On one side of a robot's wrist fork, a single piece must both carry the swinging hand and house a small belt shaft on the same axis. Datum: the seat face on the cheek, minus toward the hand.

The cheek is cast aluminium with an 80 mm H7 bore from 0 to −14, and four M6 threads on a 100 mm circle. The hand's ball bearing, bore 80 mm, runs at −48 to −32, and its lip seal at −31 to −21. Inside, the belt shaft has two 17 × 35 × 10 bearings at −48 to −38 and −2 to +8, and between them a 17 × 30 × 7 seal that keeps oil from the belt. The belt runs from +14 outward.

The hand loads the bearing with 6.3 kN, and 20 kN at peak. 300 a year.

The bearing and a rubbing seal lie directly on the outside of this piece, so it is C45: turned, its seal track hardened, its journal ground to 79.97 mm. That slides into the cheek and the hand's bearing at assembly.

The peak load acts 33 mm from the middle of the cheek's bore: 20 kN × 0.033 = 660 N m. A bore only 14 mm deep in cast aluminium should not take that alone. So a flange 116 mm across and 8 mm thick bears on the cheek. Its seat is a ring of 116 by 80 mm, which starts to lift at one side when the moment exceeds the preload times (116² + 80²) / (8 × 116) = 21.4 mm. To keep it seated, the four M6 screws need 660 / 0.0214 = 31 kN together, or 7.7 kN each. That pulls an M6 screw to 380 MPa, which class 8.8 bears.

Inside there is a 35 mm seat at each end, which puts the shaft's bearings 46 mm apart. Each has a shoulder, so the shaft is held both ways. A 30 mm bore between them takes the seal, which stops against a 26 mm collar.

The model, in build123d:

```python
"""Pivot cartridge."""

import math
from collections import namedtuple
from build123d import *

SLIP = 0.03
LEAD_IN = 0.5
CLEAR = {3: 3.4, 4: 4.5, 5: 5.5, 6: 6.6, 8: 9, 10: 11, 12: 13.5, 16: 17.5, 20: 22, 24: 26}
Clip = namedtuple("Clip", "t groove slot lug back")  # DIN 471, by the shaft's diameter; 24 is DIN 472, for a bore
CLIPS = {12: Clip(1, 11.5, 1.1, 3.3, 1.8), 15: Clip(1, 14.3, 1.1, 3.6, 2.2), 17: Clip(1, 16.2, 1.1, 3.8, 2.3), 25: Clip(1.2, 23.9, 1.3, 4.4, 3),
         28: Clip(1.5, 26.6, 1.6, 4.7, 3.2), 30: Clip(1.5, 28.6, 1.6, 5, 3.5), 42: Clip(1.75, 39.5, 1.85, 6.5, 4.5), 24: Clip(1.2, 25.2, 1.3, 4.4, 2.6)}
CORD_GROOVE = (2.7, 1.5)
CHEEK_FLOOR = 104
CARTRIDGE_D, CARTRIDGE_RIM, CARTRIDGE_PCD, CARTRIDGE_T, CARTRIDGE_END = 80, 116, 100, 8, 56
SEAL_Y = 77


def up(x=0, y=0, z=0):
    return Plane((x, y, z), (1, 0, 0), (0, 0, 1))


def down(x=0, y=0, z=0):
    return Plane((x, y, z), (1, 0, 0), (0, 0, -1))


def polar(r, angle, x=0, y=0):
    return x + r * math.cos(math.radians(angle)), y + r * math.sin(math.radians(angle))


def circle_of(pcd, count):
    return [polar(pcd / 2, (k + 0.5) * 360 / count) for k in range(count)]


Cut = namedtuple("Cut", "kind name plane spots size depth above cored r pitch", defaults=(0, (0, 0), 0, 0))


def drill(name, plane, spots, d, depth, above=0):
    return Cut("drill", name, plane, spots, d, depth, above)


def pilot_hole(cut):
    """Diameter and full depth of the drill that opens a hole."""
    if cut.kind == "tap":
        return round(cut.size - cut.pitch + 0.01, 1), cut.depth + 2 * cut.pitch
    if cut.kind == "ream":
        return cut.size - (0.5 if cut.size > 13 else 0.2), cut.depth + 2
    return cut.size, cut.depth


def cutter(cut):
    """The room that one cut leaves, about its own origin."""
    with BuildPart() as room:
        if cut.kind in ("face", "pocket"):
            with BuildSketch(Plane.XY.offset(-cut.depth)):
                if not cut.r:
                    Rectangle(*cut.size)
                elif 2 * cut.r < min(cut.size):
                    RectangleRounded(*cut.size, cut.r)
                else:
                    SlotOverall(cut.size[1], cut.size[0], rotation=90)
            extrude(amount=cut.depth + cut.above)
        elif cut.kind == "slot":
            with BuildSketch(down()):
                SlotOverall(*cut.size)
            extrude(amount=cut.depth)
            with BuildSketch(down()):
                SlotOverall(*[size + 2 * LEAD_IN for size in cut.size])
            extrude(amount=LEAD_IN, taper=45)
        elif cut.kind == "arc":
            extrude(arc_slot(cut.r, *cut.size), amount=cut.depth, dir=(0, 0, -1))
        elif cut.kind == "tongue":
            extrude(disc(2 * cut.r) - arc_slot(cut.r, *cut.size), amount=cut.depth, dir=(0, 0, -1))
        else:
            r = cut.size / 2
            line = [(r + LEAD_IN, 0), (r, -LEAD_IN)] if cut.kind == "seat" else [(r, cut.above)]
            line.append((r, -cut.depth))
            bottom = cut.depth
            if cut.kind in ("drill", "tap", "ream"):
                d, depth = pilot_hole(cut)
                line += [] if cut.kind == "drill" else [(d / 2, -cut.depth), (d / 2, -depth)]
                bottom = depth + d / 2 / math.tan(math.radians(70))
            with BuildSketch(Plane.XZ):
                Polygon((0, -bottom), *line[::-1], (0, cut.above), align=None)
            revolve(axis=Axis.Z)
    return room.part


def places(cut, lift=0):
    return [cut.plane.location * Pos(x, y, lift) for x, y in cut.spots]


def machined(blank, cuts, cores=()):
    """A blank, less its cores and its cuts."""
    rooms = [cutter(cut) for cut in cuts]
    with BuildPart() as piece:
        add(blank)
        for core in cores:
            add(core, mode=Mode.SUBTRACT)
        for cut, room in zip(cuts, rooms):
            with Locations(*places(cut)):
                add(room, mode=Mode.SUBTRACT)
    return piece.part


def spun(plane, line):
    """A solid of revolution about a plane's normal, through points (radius, height)."""
    with BuildPart() as form:
        with BuildSketch(Plane(plane.origin, plane.x_dir, -plane.y_dir)):
            Polygon(*line, align=None)
        revolve(axis=Axis(plane.origin, plane.z_dir))
    return form.part


def disc(r):
    with BuildSketch() as outline:
        Circle(r)
    return outline.sketch


def arc_slot(r, sweep, width):
    """A round-ended band about the origin, with its middle on X."""
    with BuildSketch() as outline:
        with BuildLine(mode=Mode.PRIVATE):
            middle = CenterArc((0, 0), r, -sweep / 2, sweep)
        SlotArc(middle, width)
    return outline.sketch


Round = namedtuple("Round", "start outside inside cuts clips cords", defaults=((), (), (), ()))


def cartridge(length, bearing_d, bearing_w, passage, *between):
    """A flanged sleeve with a bearing seat at each end, and other steps between them"""
    return Round(-length, [(CARTRIDGE_D - SLIP, 0), (CARTRIDGE_RIM, CARTRIDGE_T)], [(bearing_d, bearing_w - length), *between, (passage, CARTRIDGE_T - bearing_w), (bearing_d, CARTRIDGE_T)],
                 [drill("screw holes", up(z=CARTRIDGE_T), circle_of(CARTRIDGE_PCD, 4), CLEAR[6], CARTRIDGE_T + 1)])


PIVOT_CARTRIDGE = cartridge(CHEEK_FLOOR - CARTRIDGE_END, 35, 10, 30, (30, SEAL_Y - CHEEK_FLOOR), (26, SEAL_Y - CHEEK_FLOOR + 4))


def stepped(start, steps, way):
    """Radius and Z along a stepped outside (way 1) or bore (way -1), with every free edge chamfered."""
    line = []
    for k, (d, end) in enumerate(steps):
        drops = [way * (d - steps[j][0]) / 2 if 0 <= j < len(steps) else 1 for j in (k - 1, k + 1)]
        first, last = [LEAD_IN if drop > 0.9 else max(drop, 0) for drop in drops]
        line += [(d / 2 - way * first, start), (d / 2, start + first), (d / 2, end - last), (d / 2 - way * last, end)]
        start = end
    return list(dict.fromkeys((round(r, 4), round(z, 4)) for r, z in line))


def ring(d, bore_d, z0, z1):
    return spun(up(), [(bore_d / 2, z0), (d / 2, z0), (d / 2, z1), (bore_d / 2, z1)])


def groove_span(d, z, way):
    return sorted((z, z + way * CLIPS[d].slot))


def cord_span(z):
    return z - CORD_GROOVE[0] / 2, z + CORD_GROOVE[0] / 2


def cord_floor(form):
    return round(form.outside[0][0]) - 2 * CORD_GROOVE[1]


form = PIVOT_CARTRIDGE

end = form.outside[-1][1]
inside = stepped(form.start, form.inside, -1) if form.inside else [(0, form.start), (0, end)]
grooves = [ring(d + math.copysign(1, d - CLIPS[d].groove), CLIPS[d].groove, *groove_span(d, z, way)) for d, z, way in form.clips]
grooves += [ring(form.outside[0][0] + 1, cord_floor(form), *cord_span(z)) for z in form.cords]

result = machined(spun(up(), stepped(form.start, form.outside, 1) + inside[::-1]), form.cuts, grooves)
```
